An idler gear in an aluminium wrist housing needs an axle. The gear turns on a 6000 bearing (10 x 26 x 8), and the axle stands still.

From the floor of the gear room: a reamed 8 mm hole goes 16 mm down; a spacer ring, 10 x 14 x 3, lies on the floor; the bearing fills 3 to 11 mm; the underside of a screwed-on cover is at 16.8 mm. The bearing's inner ring must be held endways.

The two gears that mesh with the idler push it sideways with up to 0.6 kN, in either direction. The housing warms up in service and its hole grows. There is grease all round. 800 a year.

The pin is fixed at one end only, so bending where it enters the floor decides its size. The bearing's middle is 7 mm up: 600 N x 7 mm on an 8 mm section gives about 84 MPa, comfortable for C45.

It is turned in three steps. The 8.015 mm shank presses 14 mm deep into the hole and leaves 2 mm free at the bottom. A 10.01 mm seat carries spacer and bearing, and its shoulder lands on the floor. A 14 mm head then holds the inner ring down on the spacer.

Warm aluminium loosens its grip on steel, so the press fit is not trusted alone. The head rises to 16.3 mm, half a millimetre under the cover, and the pin cannot creep out farther than that. Both fitted diameters are ground in one holding, which keeps the gear's axis true to the hole.

CAD program (CadQuery, mm):

```python
"""Idler pin. z runs along its axis toward the cover; the floor of the gear room lies at z = 68."""

import cadquery as cq

EDGE = 0.5  # lead-in on turned ends, and the break on cut edges that a hand meets
PRESS = 0.01
RUBBER_SQUEEZED = 0.8

GEAR_FLOOR = 68
FAR_LEG_OUT = 84
AT_6000 = 71
GEAR_COVER_Y = FAR_LEG_OUT + RUBBER_SQUEEZED


def turned(d, start, end, chamfered):
    """One turned step along z, with the edges of the chosen end faces chamfered."""
    return (
        cq.Workplane("XY", origin=(0, 0, start))
        .circle(d / 2)
        .extrude(end - start)
        .faces(chamfered)
        .edges()
        .chamfer(EDGE)
    )


pin = (
    turned(8 + 1.5 * PRESS, GEAR_FLOOR - 14, GEAR_FLOOR, "<Z")
    .union(turned(10 + PRESS, GEAR_FLOOR, AT_6000 + 8, "<Z"))
    .union(turned(14, AT_6000 + 8, GEAR_COVER_Y - 0.5, "<Z or >Z"))  # the cover keeps it in the warm aluminium
)

result = pin
```
